The turret joins a spray robot's upright axis J1 to its shoulder axis J2. Origin: J1's axis on the reducer's output face; x right, y forward, z up.
- J1 output: Ø97, twelve M5 on Ø72. Below it a 115 × 130 × 7 shaft seal runs on the reducer's Ø115 body. The Ø44 input shaft stands 1 mm above the output face.
- Cable sleeve Ø28 on J1; collar with four M3 on Ø53. The harness continues to the left side.
- J2: across, at y 60, z 144. The arm's hub ends at x ±46; V-rings Ø123 (right) and Ø106 (left) need 4 mm gaps.
- Right: Ø113 drive; torque plate at x 86 on a 0.2 mm friction shim, M6 at y/z −14/78, 18/70.5, 50/63, two 8 mm dowels between.
- Left: trunnion seat x −58, pilot Ø85, six M4 on Ø98. Earth lug: M4 at y/z −6/74.
- Covers at x ±86, M4 at 13.5/184.5, 91.5/197, 116/118.5, 43/20, −44/20, −22/106.
- Base buffer: Ø18, at y −83 with J1 at zero, z −14 to −5; contact at ±171°.
- Peaks: J2 333 N m, J1 235 N m. Solvent spray outside.
- 400 a year.

Two cheeks have to hold J2 from both sides, and the inside has to be a closed way for cables. A hollow shape like this, 400 times a year, is sand cast in A356 with cores. Bores and sealing faces are then machined from 2 mm of stock.

The cheeks' inner faces stand at x ±50, which gives the V-rings their 4 mm. Each cheek is a shallow box, open to the side, so the fitter reaches drive and trunnion before the cover closes it. The torque plate brings in 333 N m, so its foot rests on a 16 mm wide rib that runs from wall to wall of the right box. Its dowel holes are reamed through the plate itself, because two separate patterns would not line up.

J1's twelve screws go in from above, through an 82 mm opening in the deck that a cap closes. A window leads the harness to the left cheek. Under the Ø200 ring a cast lug, 8 mm wide at its tip, meets the buffer.

The model, in build123d:

```python
"""Turret. z = 0 is the base's mounting face, 186 mm below the brief's origin."""

import functools
import math
from typing import NamedTuple
from build123d import *

SHOULDER_Z = 330  # mounting face to J2
SHOULDER_Y = 60  # J1 to J2
STOCK = 2  # machining stock on cast faces and in cored bores
PRINT = 20  # how far a core stands out of its casting
DRAFT, BOW = 0.02, 0.06  # slope of faces along the pull, and at the edge of a bowed face
RIM = 6  # width of a cover's sealing face
ROUND = 3  # of a casting's edges and corners
LEAD_IN = 0.5  # chamfer at the mouth of a bored seat
GLUE = 0.05  # play of a bonded seat
SLIP = 0.03  # play of the pilot on J1's output
PITCH = {3: 0.5, 4: 0.7, 5: 0.8, 6: 1, 10: 1.5, 13.16: 1.337}
CLEAR = {3: 3.4, 4: 4.5, 5: 5.5, 6: 6.6, 10: 11}
ZERO_MARK = (3, 1.5)  # diameter and depth of the two holes that line up across each joint at its zero
J1_SEAT = 161  # height of the J1 reducer's flange
STOP_R = 83  # circle of the J1 stop
STOP_LUG = (8, 14, 174.5)  # width at the tip and the root, and underside of the turret's lug, which meets the buffer at 171 degrees
RING_D, RING_Z, RING_TOP, RING_SLOPE = 200, 174, 192, 3
SKIRT = 6  # wall of the ring
TURRET_FLOOR = 193  # upper side of the floor that is screwed to J1
RING_SCREW = (0, -93.5, 192.5)  # plugs a spare thread
DECK_Z = 264
SADDLE_ROWS = [(190, 90, -90, 90, 89), (226, 78, -80, 74, 62), (DECK_Z, 60, -52, 43, 22)]  # z, half width, rear, front, corner
DECK_CAP, DECK_LEDGE = (85, 7), (82, 3)  # the cap that closes the way to J1's screws, and the bore and height of the ledge under it
J1_SCREWS = 15  # angle of the first of these screws
CHEEK_IN, CHEEK_WALL, SEAM, SIDE = 50, 8, 86, 105  # x of the inner face, the wall's thickness, x of the covers' seam and of their outer face
CHEEK_R = 66
CHEEK_FOOT = 196
SHOULDER_SCREWS = [(13.5, 370.5), (91.5, 383), (116, 304.5), (43, 206), (-44, 206), (-22, 292)]
J2_FOOT = ((-14, 264), (50, 249))  # the outer screws of the torque plate's foot
RIB_W, RIB_STEP, SHIM_SEAT = 16, 3, 21  # the rib under such a foot: width, how far its ends lie below the seam, width of the shim's seat
TURRET_EARTH = (-6, 260)  # in the left cheek, in line with the deck
J2_MARK = 138  # angle of J2's zero marks, from the front upward


class Bearing(NamedTuple):
    d: float
    od: float
    b: float


class HollowUnit(NamedTuple):
    """A closed strain wave reducer with a hollow input shaft. z = 0 is the seat of its flange."""
    od: float
    flange: float
    pcd: float
    screw: int
    body: float
    depth: float
    out_z: float
    length: float
    bore: float
    shaft: float
    out_d: float
    out_pcd: float
    input_d: float
    sleeve: float  # the cable sleeve in its bore
    collar: tuple  # the flange that holds this sleeve: diameter, bolt circle, screws
    input_screws: tuple = None  # circle, thread and depth in the input's end
    n: int = 12

    @property
    def input_z(self):
        return self.out_z + 1 - self.length


class CupSet(NamedTuple):
    """A strain wave component set with the parts that carry it. z = 0 is the circular spline's face on the motor's side."""
    od: float
    w: float
    pcd: float
    screw: int
    length: float
    pd: float
    boss: float
    boss_bore: float
    boss_pcd: float
    hub: tuple  # the wave generator's hub: diameter, height above the spline
    key: tuple  # width, length, depth in the shaft
    bearing: Bearing  # crossed roller
    seal: Bearing
    out: tuple  # the torque plate's screws and pins in the hub: circle and size; its pilot, its thickness, the dowels in its foot
    support: Bearing  # on the other side of the joint
    trunnion: tuple  # bore, pilot, flange, bolt circle
    v_ring: float
    n: int = 12

    @property
    def case_d(self):
        return self.od + 2 * CASE_SKIRT

    @property
    def left_v_ring(self):
        return self.support.od + 6

    @property
    def boss_t(self):
        return round(0.084 * self.pd, 1)

    @property
    def boss_z(self):
        return self.length - self.hub[1]

    @property
    def bearing_z(self):
        return self.boss_z + HUB_FLANGE

    @property
    def case_z(self):
        return self.bearing_z + self.bearing.b

    @property
    def plate_z(self):
        return self.case_z + self.seal.b + 2


HUB_FLANGE = 4
FRICTION_SHIM = 0.2
CASE_SKIRT = 1.5
J1_UNIT = HollowUnit(147, 11, 132, 5, 115, 32.5, 25, 65.5, 36, 44, 97, 72, 54, sleeve=28, collar=(60, 53, 4), input_screws=(45, 4, 4.5))
J1_SEAL = Bearing(115, 130, 7)
J2_SET = CupSet(110, 14, 100, 5, 44, 81.28, 52, 26, 40, (31.4, 6.2), (5, 16, 3), Bearing(50, 80, 13), Bearing(58, 72, 7), (36, 6, 24, 8, 8),
                Bearing(80, 100, 10), (74, 85, 108, 98), v_ring=123)
DOWEL_FIT = 0.02
SLOT_PLAY = (1, 0.02)  # of a dowel that only clocks a piece, along and across its slot
EARTH_LUG = (4.3, 8, 1.6, 14, 4.2)  # hole, width and thickness of the palm, reach and diameter of the tube
FLIP = Rot(180, 0, 0)
UPRIGHT = Location()
ACROSS = Location(Plane.YZ)  # its z is the link's x
BEHIND = Location(Plane.XZ)  # its z is the link's -y
ABOVE = (Align.CENTER, Align.CENTER, Align.MIN)
J2_AXIS = ACROSS * Pos(SHOULDER_Y, SHOULDER_Z)


class Holes(NamedTuple):
    """Like holes. Each place lies on the face, with its z out of the metal.
    kind: drill, tap (blind), tap through, ream, seat (flat floor), fit (bored to H7), sink (countersink), groove (inside a bore),
    face (stock cut away above the place) or collar (stock cut away round a spigot that stands on the place)."""
    kind: str
    d: float
    depth: float
    places: list


class Facing(NamedTuple):
    """A rectangle of stock that is milled away down to its place."""
    place: Location
    size: tuple
    depth: float = 2 * STOCK


class ShimSeat(NamedTuple):
    """A shallow slot with round ends, milled along a rib. Its place lies on the face, with its x along the rib."""
    place: Location
    size: tuple
    depth: float


class PinSlot(NamedTuple):
    """Takes a dowel of diameter d. Its place lies on the face, with its x in line with the pilot or the dowel that locates the piece."""
    place: Location
    d: float
    depth: float

    @property
    def size(self):
        return self.d + sum(SLOT_PLAY), self.d + SLOT_PLAY[1]


def spots(frame, z, points, flip=False):
    return [frame * Pos(u, v, z) * (FLIP if flip else UPRIGHT) for u, v in points]


def middle(frame, z, flip=False):
    return spots(frame, z, [(0, 0)], flip)


def polar(d, angles):
    return [(d / 2 * math.cos(math.radians(a)), d / 2 * math.sin(math.radians(a))) for a in angles]


def circle(d, n, start=0):
    return polar(d, [start + 360 * k / n for k in range(n)])


def outward(frame, angle, r, z):
    """A place on a round face about the frame's z, looking away from it."""
    return frame * Rot(0, 0, angle) * Pos(r, 0, z) * Rot(0, 90, 0)


def zero_marks(*places):
    return [Holes("drill", *ZERO_MARK, places)]


def tap_drill(d):
    return round(d - PITCH[d], 1)


def cut_holes(holes):
    """Cuts a table of holes and faced places from the part that is being built."""
    for h in holes:
        if isinstance(h, Facing):
            with Locations(h.place):
                Box(*h.size, h.depth, align=ABOVE, mode=Mode.SUBTRACT)
            continue
        if isinstance(h, (PinSlot, ShimSeat)):
            length, width = h.size
            add(prism(h.place, band([(side * (length - width) / 2, 0, width / 2) for side in (-1, 1)]), -h.depth, 0.5), mode=Mode.SUBTRACT)
            continue
        r = h.d / 2
        profile = {"tap": lambda: [(r, 0.5), (r, -h.depth), (tap_drill(h.d) / 2, -h.depth), (tap_drill(h.d) / 2, -h.depth - 3 * PITCH[h.d])],
                   "fit": lambda: [(r + LEAD_IN, 0.5), (r + LEAD_IN, 0), (r, -LEAD_IN), (r, -h.depth)],
                   "sink": lambda: [(r, 0.5), (r, 0), (r - h.depth, -h.depth)],
                   "face": lambda: [(r, h.depth), (r, 0)],
                   "groove": lambda: [(r, 0), (r, -h.depth)],
                   "collar": lambda: [(r + 8, h.depth), (r + 8, 0)]}.get(h.kind, lambda: [(r, 0.5), (r, -h.depth)])()
        core = r if h.kind == "collar" else 0
        with Locations(*h.places):
            add(spun([(core, profile[0][1]), *profile, (core, profile[-1][1])]), mode=Mode.SUBTRACT)


def spun(profile):
    """The solid that a closed (r, z) profile sweeps about z."""
    return Solid.revolve(Face(Wire.make_polygon([(r, 0, z) for r, z in profile])), 360, Axis.Z)


def band(discs, inset=0):
    """The outline that a band takes round discs (u, v, radius), listed anticlockwise; toward a disc without radius it is bowed out."""
    discs = [(Vector(u, v), r and r - inset) for u, v, r in discs]
    pairs = list(zip(discs, discs[1:] + discs[:1]))
    normals = [(b - a).normalized().rotate(Axis.Z, -math.degrees(math.acos((r - s) / (b - a).length))) for (a, r), (b, s) in pairs]
    edges = []
    for ((a, r), (b, s)), before, after in zip(pairs, normals[-1:] + normals, normals):
        turn = math.degrees(math.atan2(before.cross(after).Z, before.dot(after))) % 360
        if not r:
            edges.append(Edge.make_tangent_arc(edges[-1] @ 1, edges[-1] % 1, b + after * s))
            continue
        edges.append(Edge.make_three_point_arc(a + before * r, a + before.rotate(Axis.Z, turn / 2) * r, a + after * r))
        if s:
            edges.append(Edge.make_line(a + after * r, b + after * s))
    return Wire(edges)


def oblong(w0, w1, v0, v1, r0, r1, inset=0, bowed=True):
    """A rounded section, w0 to each side at v0 and w1 at v1. Its ends are bowed, which gives them their draft."""
    w0, w1, v0, v1, r0, r1 = w0 - inset, w1 - inset, v0 + inset, v1 - inset, max(r0 - inset, 3), max(r1 - inset, 3)
    top, bottom = [(0, v1 + BOW * (w1 - r1), 0)] * bowed, [(0, v0 - BOW * (w0 - r0), 0)] * bowed
    return band([(w0 - r0, v0 + r0, r0), (w1 - r1, v1 - r1, r1), *top, (r1 - w1, v1 - r1, r1), (r0 - w0, v0 + r0, r0), *bottom])


def lofted(frame, sections, ruled=False):
    """A solid through (z, outline) sections of a frame."""
    return Solid.make_loft([outline.moved(frame * Pos(0, 0, z)) for z, outline in sections], ruled)


def prism(frame, outline, z0, z1):
    return Solid.extrude(Face(outline), (0, 0, z1 - z0)).moved(frame * Pos(0, 0, z0))


def rod(frame, d, z0, z1, at=(0, 0)):
    return Solid.make_cylinder(d / 2, abs(z1 - z0)).moved(frame * Pos(*at, min(z0, z1)))


def cast(skin, cores, holes):
    """A casting as machined: its skin, less its cores, less its table of holes."""
    with BuildPart() as piece:
        add(skin)
        for core in cores:
            add(core, mode=Mode.SUBTRACT)
        cut_holes(holes)
    return piece.part


def cheek(x, inset=0):
    """Side outline of a cheek and its cover at x: toward the outside its foot follows the turret's ring."""
    t = (abs(x) - CHEEK_IN) / (SIDE - CHEEK_IN)
    return band([(-39 + 28 * t**3, 204, 22), (40 - 28 * t**2, 204, 22), (SHOULDER_Y, SHOULDER_Z, CHEEK_R), (-15, 274, 24)], inset)


def over(z, slope=0):
    """All that lies above a level, which rises toward both sides."""
    return prism(BEHIND, Wire.make_polygon([(0, z), (200, z + 200 * slope), (200, 500), (-200, 500), (-200, z + 200 * slope)]), -200, 200)


def along_foot(foot, *shares):
    (u0, v0), (u1, v1) = foot
    return [(u0 + (u1 - u0) * share, v0 + (v1 - v0) * share) for share in shares]


def foot_row(foot):
    """The three screws of a torque plate's foot."""
    return along_foot(foot, 0, 0.5, 1)


def foot_pins(foot):
    """The two dowels between them."""
    return along_foot(foot, 0.25, 0.75)


def foot_seat(foot):
    """The rib's top lies below the seam by the friction shim."""
    run = Vector(*foot[1]) - Vector(*foot[0])
    place = ACROSS * Pos(*foot_row(foot)[1], SEAM) * Rot(0, 0, math.degrees(math.atan2(run.Y, run.X)))
    return ShimSeat(place, (run.length + SHIM_SEAT, SHIM_SEAT), FRICTION_SHIM)


def side_room(room, side, screws, foot, depth):
    """Leaves the bosses of a cover's screws standing in a side pocket, and on the right the torque plate's rib, which runs from wall to wall."""
    solids = [rod(ACROSS, 11, side * (SEAM - depth), side * (SEAM + 2 * PRINT), at) for at in screws]
    if side > 0:
        solids.append(prism(ACROSS, band([(*at, RIB_W / 2) for at in foot]), CHEEK_IN, SEAM + 2 * PRINT))
        solids.append(prism(ACROSS, band([(*at, RIB_W / 2) for at in along_foot(foot, -1, 2)]), CHEEK_IN, SEAM - RIB_STEP))
    return room.cut(*solids)


def saddle(inset=0):
    rows = [(z, oblong(w, w, rear, front, r, r, inset)) for z, w, rear, front, r in SADDLE_ROWS]
    return lofted(UPRIGHT, rows)


def cheek_body(side):
    with BuildPart() as body:
        add(lofted(ACROSS, [(side * x, cheek(x, DRAFT * (x - SEAM))) for x in (CHEEK_IN, (CHEEK_IN + SEAM) / 2, SEAM + STOCK)]))
        fillet(body.faces().sort_by(Axis((0, 0, 0), (side, 0, 0)))[0].edges(), ROUND)
        add(over(RING_TOP - 4), mode=Mode.INTERSECT)
    return body.part


@functools.cache
def turret_skin():
    with BuildPart() as skin:
        add(saddle())
        fillet(skin.faces().sort_by(Axis.Z)[-1].edges(), 2 * ROUND)
        add(spun([(0, RING_Z), (RING_D / 2 - 1, RING_Z), (RING_D / 2, RING_Z + 1), (RING_D / 2, RING_TOP - 1), (RING_D / 2 - 1.5, RING_TOP),
                  (RING_D / 2 - 13, RING_TOP + RING_SLOPE), (0, RING_TOP + RING_SLOPE)]))
        fillet(skin.edges(Select.NEW), 1.5 * ROUND)
        add([cheek_body(-1), cheek_body(1)])
        add(rod(J2_AXIS, J2_SET.v_ring + 2, CHEEK_IN - STOCK, CHEEK_IN + 1))  # stock for the V-ring's track
        add(rod(J2_AXIS, J2_SET.left_v_ring, STOCK - CHEEK_IN, -CHEEK_IN - 1))  # stock for the left V-ring's seat
    return skin.part


@functools.cache
def turret_cores():
    """The room inside with its prints, and the hollow under the ring."""
    under = J1_SEAT + J1_UNIT.out_z - 0.6 - STOCK
    with BuildPart() as room:
        with Locations((0, 0, TURRET_FLOOR + STOCK)):
            Box(2 * CHEEK_IN, RING_D, DECK_Z - DECK_CAP[1] - DECK_LEDGE[1] - TURRET_FLOOR - STOCK, align=ABOVE)
        add(saddle(RIM), mode=Mode.INTERSECT)
        add(rod(UPRIGHT, DECK_LEDGE[0] - 2 * STOCK, DECK_Z - 12, DECK_Z + 1))
        add(prism(ACROSS, oblong(30, 30, CHEEK_FOOT + 7, DECK_Z - 14, 8, 8, bowed=False), -CHEEK_IN - 20, -30))  # the harness's way to the left cheek
        for side in (-1, 1):
            stations = (CHEEK_IN + CHEEK_WALL + (STOCK if side < 0 else 0), SEAM + STOCK, SEAM + PRINT)
            pocket = lofted(ACROSS, [(side * x, cheek(min(x, SEAM), RIM)) for x in stations], True) & over(CHEEK_FOOT + RIM)
            add(side_room(pocket, side, SHOULDER_SCREWS, J2_FOOT, SEAM - CHEEK_IN))
        add(rod(J2_AXIS, J2_SET.case_d + 1 - 2 * STOCK, CHEEK_IN - STOCK, SEAM))
        add(rod(J2_AXIS, J2_SET.trunnion[1] - 2 * STOCK, STOCK - CHEEK_IN, -SEAM))
    skirt, pin, floor = RING_D / 2 - SKIRT, J1_UNIT.sleeve / 2 - STOCK, TURRET_FLOOR + STOCK
    rim, seal = J1_SEAL.od / 2, under - J1_SEAL.b
    hollow = spun([(0, floor), (pin, floor), (pin, under), (rim - STOCK - 1, under), (rim - STOCK, seal), (rim + 5, seal), (rim + 7, under), (skirt - 1, under),
                   (skirt, under - 1), (skirt, RING_Z - PRINT), (0, RING_Z - PRINT)])
    tip, root, foot = STOP_LUG
    lug = prism(UPRIGHT, band([(0, STOP_R, tip / 2), (0, RING_D / 2, root / 2)]), foot, TURRET_FLOOR)
    return [room.part, hollow - lug]


def cheek_holes(axis, s, screws, foot):
    """The cheeks' seats, threads and faces for the joint, its torque plate and the covers."""
    wall, (_, pilot, flange, pcd), (_, thread, *_) = CHEEK_IN + CHEEK_WALL, s.trunnion, s.out
    return [Holes("seat", s.case_d + 1, SEAM - CHEEK_IN + STOCK + 1, middle(axis, SEAM)),
            Holes("face", flange + 2, 2 * STOCK, middle(axis, -wall, True)),
            Holes("fit", pilot, CHEEK_WALL + 1, middle(axis, -wall, True)),
            Holes("tap through", 4, CHEEK_WALL, spots(axis, -wall, circle(pcd, 6), True)),
            Holes("tap", 4, 10.5, spots(ACROSS, SEAM, screws) + spots(ACROSS, -SEAM, screws, True)),
            foot_seat(foot), Holes("tap", thread, 14, spots(ACROSS, SEAM, foot_row(foot))),
            Holes("face", s.v_ring + 4, STOCK + 0.5, middle(axis, CHEEK_IN, True))]


def v_ring_seat(axis, s):
    """Backs the left V-ring; it is faced from behind, through the trunnion's bore."""
    return [Holes("face", s.left_v_ring + 2, STOCK + 0.5, middle(axis, -CHEEK_IN))]


def foot_pin_holes(s, foot):
    """Drilled and reamed through the torque plate, which is centred on the joint's bores and screwed on for this; both are marked as a pair."""
    return [Holes("ream", s.out[4] - DOWEL_FIT, 15, spots(ACROSS, SEAM, foot_pins(foot)))]


def turret_earth():
    """The seat of the turret's earth lug, whose tube points along its x."""
    return ACROSS * Pos(*TURRET_EARTH, -CHEEK_IN - CHEEK_WALL) * Rot(0, 0, -90) * FLIP


def turret_holes():
    output, bolts, (flange, *collar) = J1_SEAT + J1_UNIT.out_z, circle(J1_UNIT.out_pcd, J1_UNIT.n, J1_SCREWS), J1_UNIT.collar
    rim = output - 0.6 - J1_SEAL.b
    window = (CHEEK_FOOT - 0.5, SHOULDER_Z + CHEEK_R + 5)
    faces = [Facing(at, (196, window[1] - window[0])) for side in (-1, 1) for at in spots(ACROSS, side * SEAM, [(34, sum(window) / 2)], side < 0)]
    return [*faces, *cheek_holes(J2_AXIS, J2_SET, SHOULDER_SCREWS, J2_FOOT),
            Holes("face", J1_SEAL.od + 14, 2 * STOCK, middle(UPRIGHT, rim, True)),
            Holes("fit", J1_SEAL.od, J1_SEAL.b, middle(UPRIGHT, rim, True)),
            Holes("seat", J1_UNIT.out_d + SLIP, 0.6, middle(UPRIGHT, output - 0.6, True)),
            Holes("seat", J1_UNIT.shaft + 3, 2, middle(UPRIGHT, output, True)),
            Holes("fit", J1_UNIT.sleeve + GLUE, 10, middle(UPRIGHT, output + 2, True)),
            Holes("drill", CLEAR[J1_UNIT.screw], 11, spots(UPRIGHT, output, bolts, True)),
            Holes("tap through", 3, TURRET_FLOOR + STOCK - output, spots(UPRIGHT, output, circle(*collar), True)),
            Holes("face", 2 * EARTH_LUG[3] + 2, 2 * STOCK, [turret_earth()]), Holes("tap", 4, 6.5, [turret_earth()]),
            Holes("face", flange + 8, 2 * STOCK, middle(UPRIGHT, TURRET_FLOOR)), Holes("face", 9.5, 2 * STOCK, spots(UPRIGHT, TURRET_FLOOR, bolts)),
            Holes("face", 8.5, 2 * STOCK, [Pos(RING_SCREW)]), Holes("tap", 4, 6, [Pos(RING_SCREW)])]


def deck_holes():
    return [Holes("seat", DECK_LEDGE[0], DECK_CAP[1] + DECK_LEDGE[1] + 1, middle(UPRIGHT, DECK_Z)), Holes("seat", *DECK_CAP, middle(UPRIGHT, DECK_Z))]


def turret_marks():
    x = CHEEK_IN + CHEEK_WALL
    return zero_marks(outward(UPRIGHT, 90, RING_D / 2, RING_TOP - 6), outward(J2_AXIS, J2_MARK, CHEEK_R + DRAFT * (SEAM - x), -x))


holes = turret_holes() + v_ring_seat(J2_AXIS, J2_SET) + deck_holes() + foot_pin_holes(J2_SET, J2_FOOT) + turret_marks()

result = cast(turret_skin(), turret_cores(), holes)
```
